At the tail of a quadcopter, one piece must carry the satellite receiver and the radio antenna. It should need no screws of its own.

Datum: on the floor, midway between two posts; x points aft, z up, in mm.
- Posts: 6 in diameter at y = ±10.5, thicker at their ends than in the middle. They hold the deck at z = 20.0; it is fitted after this piece.
- Floor (3 thick) and deck (2 thick) end 4 aft of the posts.
- Two upright side plates, 2 thick, stand between floor and deck and end 4.6 forward of the posts' centres, one in line with each.
- Receiver: 28 x 28 x 10, snapped in by hand, with a lead from its underside near the front. It must face the sky when the craft cruises 25° nose down.
- Antenna: a coaxial lead up to 1.37 in diameter, which should stand nearly upright in cruise and go in from the side.
- Vibration, outdoors.
- 500 a year, so avoid tooling.

Slopes, sleeves and snaps in one piece at 500 a year call for printing, in PA12 powder, with the sleeves upright so that their bores come out round.

The finished sleeves are 20.08 mm high, for the deck to pinch them. Each 6.3 mm bore has three crush ribs that leave 5.9 mm, to grip the 6 mm post. But powder printing holds only about ±0.2 mm: a sleeve printed to its finished size may come out 19.88 mm high with ribs that leave 6.1 mm, and then it sits loose. So the sleeves are drawn 20.4 mm high, and their tops are milled back after printing to 20.08 ± 0.03 mm. Even one that prints at 20.2 mm has 0.12 mm to come off, and the deck pinches every one, whether its ribs grip or not. Narrow webs pass between floor and deck to a neck that starts 4.5 mm aft, just clear of their edges.

The tray slopes 25° down to the tail, so it is level in cruise. Low ribs leave the receiver 0.3 mm of play. A round catch on each side wall overlaps it by 0.5 mm, with a 25° lead-in and a sloping back that presses it down. The 1.4 mm walls spring to let it pass. A slot at the front frees the lead.

The antenna tube leans 30° aft, which leaves it 5° off upright in cruise. Its slit should pass the coaxial lead without being forced open. Drawn 1.5 mm wide it may print at 1.3 mm, too narrow for a 1.37 mm lead, so it is drawn 1.7 mm wide. Nothing in the printed part holds the lead: it lies loose in a 3 mm bore and could shake out the way it went in, towards the propellers. So whoever fits the lead then fills the top 5 mm of the bore and slit round it with neutral-cure silicone, and leaves it a day to cure before flying.

The part in OpenSCAD (millimetres), as it is printed, before the sleeves' tops are milled:

```openscad
// Tail holder. Sleeves, neck, antenna tube and GPS tray; its origin lies midway between the two posts, on the floor.

$fn = 96;
eps = 0.01;

SHORT_POST = 20;
PINCH = 0.04;  // extra height at each end of the sleeves, for the deck to clamp
TAIL_POST = [67, 10.5];
POST_D = 6;
GPS_W = 28;
GPS_PLAY = 0.3;
MILL_STOCK = 0.32;  // on the sleeves' tops, milled off after printing to leave them 20.08 +/- 0.03 high
SLEEVE_D = 8.5;
SLEEVE_H = SHORT_POST + 2 * PINCH + MILL_STOCK;
SLEEVE_BORE = POST_D + 0.3;
SLEEVE_LEAD = 0.3;
WEB_W = 4;
SLEEVE_GRIP = POST_D - 0.1;  // three crush ribs in each bore, to grip the post
SLEEVE_RIB_R = 0.5;
NECK_W = 23.5;
NECK_PROFILE = [[4.5, 18.5], [17, 13.5], [19, 6], [18, -1], [4.5, -1.5]];
NECK_R = 1;  // on the two lower corners
TRAY_TILT = 25;
TRAY_L = 31.5;
TRAY_W = 33;
TRAY_H = 11.5;
TRAY_WALL = 1.4;
TRAY_FLOOR = 1.2;
TRAY_X = 17.5;  // its front rim
TRAY_DROP = 5.5;  // its lowest edge below the sleeves
LEAD_SLOT_L = 7.5;
LEAD_SLOT_W = 18;
GUIDES_AT = [4, 27];  // low ribs on the side walls centre the module
GUIDE_R = 1.1;
GUIDE_H = 3;
GUIDE_LEAD = 3;
CATCH_AT = 19;
CATCH_R = 2.25;
CATCH_BARB = 0.5;  // each wall springs by the barb
CATCH_H = 1.5;
CATCH_LEAD = 25;
CATCH_BACK = 30;  // the back slope presses the module down
CATCH_Y = GPS_W / 2 - CATCH_BARB + CATCH_R;
TUBE_TIP = [20, 31.5];
TUBE_LEAN = 30;
TUBE_D = 5.5;
TUBE_BORE = 3;
TUBE_L = 22;
TUBE_SLIT = 1.7;  // passes a 1.13 or 1.37 coaxial lead without opening, even if it prints 0.2 narrower; silicone in the tip then holds the lead
SIDES = [-1, 1];

mouth = SLEEVE_BORE / 2 + SLEEVE_LEAD + MILL_STOCK;  // wide enough to leave a lead-in after milling
front = NECK_PROFILE[0].x;
top = NECK_PROFILE[0].y;

module at_sleeves() {
    for (side = SIDES) translate([0, side * TAIL_POST.y, 0]) children();
}

module at_rim() {
    translate([TRAY_X, 0, TRAY_L * sin(TRAY_TILT) + TRAY_H * cos(TRAY_TILT) - TRAY_DROP])
        rotate([0, TRAY_TILT, 0]) children();
}

module at_tip() {
    translate([TUBE_TIP.x, 0, TUBE_TIP.y]) rotate([0, TUBE_LEAN, 0]) children();
}

// A block below z = 0, from x = 0 and centred on y.
module block(length, width, height) {
    translate([0, -width / 2, -height]) cube([length, width, height]);
}

// A round rib below z = 0, with a cone above it as its lead-in.
module pointed_rib(radius, length, lead) {
    rotate_extrude()
        polygon([[0, -length], [radius, -length], [radius, 0], [0, lead]]);
}

// Double cones, widest at the tray's rim and flat on the outside.
module catches() {
    tip_r = CATCH_R - CATCH_H * tan(CATCH_LEAD);
    below = CATCH_R / tan(CATCH_BACK);
    intersection() {
        for (side = SIDES) translate([CATCH_AT, side * CATCH_Y, 0])
            rotate_extrude()
                polygon([[0, -below], [CATCH_R, 0], [tip_r, CATCH_H], [0, CATCH_H]]);
        translate([0, 0, TRAY_H]) block(TRAY_L, TRAY_W, 2 * TRAY_H);
    }
}

module guides() {
    for (u = GUIDES_AT, side = SIDES)
        translate([u, side * ((GPS_W + GPS_PLAY) / 2 + GUIDE_R), TRAY_FLOOR - TRAY_H + GUIDE_H])
            pointed_rib(GUIDE_R, GUIDE_H + eps, GUIDE_LEAD);
}

// The webs run into the neck behind its front face.
module webs() {
    for (side = SIDES) translate([0, side * (NECK_W - WEB_W) / 2, 0])
        rotate([90, 0, 0]) linear_extrude(WEB_W, center = true)
            polygon([[0, 0], [0, top], [front, top], [front + 1, 0]]);
}

module neck() {
    rotate([90, 0, 0]) linear_extrude(NECK_W, center = true) hull() {
        polygon([for (i = [0:2]) NECK_PROFILE[i]]);
        offset(r = NECK_R) offset(delta = -NECK_R) polygon(NECK_PROFILE);
    }
}

module tray_pocket() {
    translate([TRAY_WALL, 0, eps]) {
        block(GPS_W + GPS_PLAY, TRAY_W - 2 * TRAY_WALL, TRAY_H - TRAY_FLOOR + eps);
        block(LEAD_SLOT_L, LEAD_SLOT_W, 2 * TRAY_H + eps);
    }
}

module tube_bore() {
    translate([0, 0, -2 * TUBE_L]) linear_extrude(2 * TUBE_L + eps) {
        circle(d = TUBE_BORE);
        translate([-TUBE_L / 2, -TUBE_SLIT / 2]) square([TUBE_L / 2, TUBE_SLIT]);
    }
}

module sleeve_bore() {
    translate([0, 0, -eps]) linear_extrude(SLEEVE_H + 2 * eps) difference() {
        circle(d = SLEEVE_BORE);
        for (a = [0, 120, 240])
            rotate(a) translate([SLEEVE_GRIP / 2 + SLEEVE_RIB_R, 0]) circle(SLEEVE_RIB_R);
    }
    translate([0, 0, -MILL_STOCK]) cylinder(h = mouth, r1 = mouth, r2 = 0);
    translate([0, 0, SLEEVE_H - mouth]) cylinder(h = mouth + eps, r1 = 0, r2 = mouth + eps);
}

difference() {
    union() {
        difference() {
            union() {
                at_sleeves() cylinder(h = SLEEVE_H, d = SLEEVE_D);
                webs();
                neck();
                at_rim() block(TRAY_L, TRAY_W, TRAY_H);
                at_tip() translate([0, 0, -TUBE_L]) cylinder(h = TUBE_L, d = TUBE_D);
            }
            at_rim() tray_pocket();
        }
        at_rim() {
            guides();
            catches();
        }
    }
    at_tip() tube_bore();
    at_sleeves() sleeve_bore();
}
```
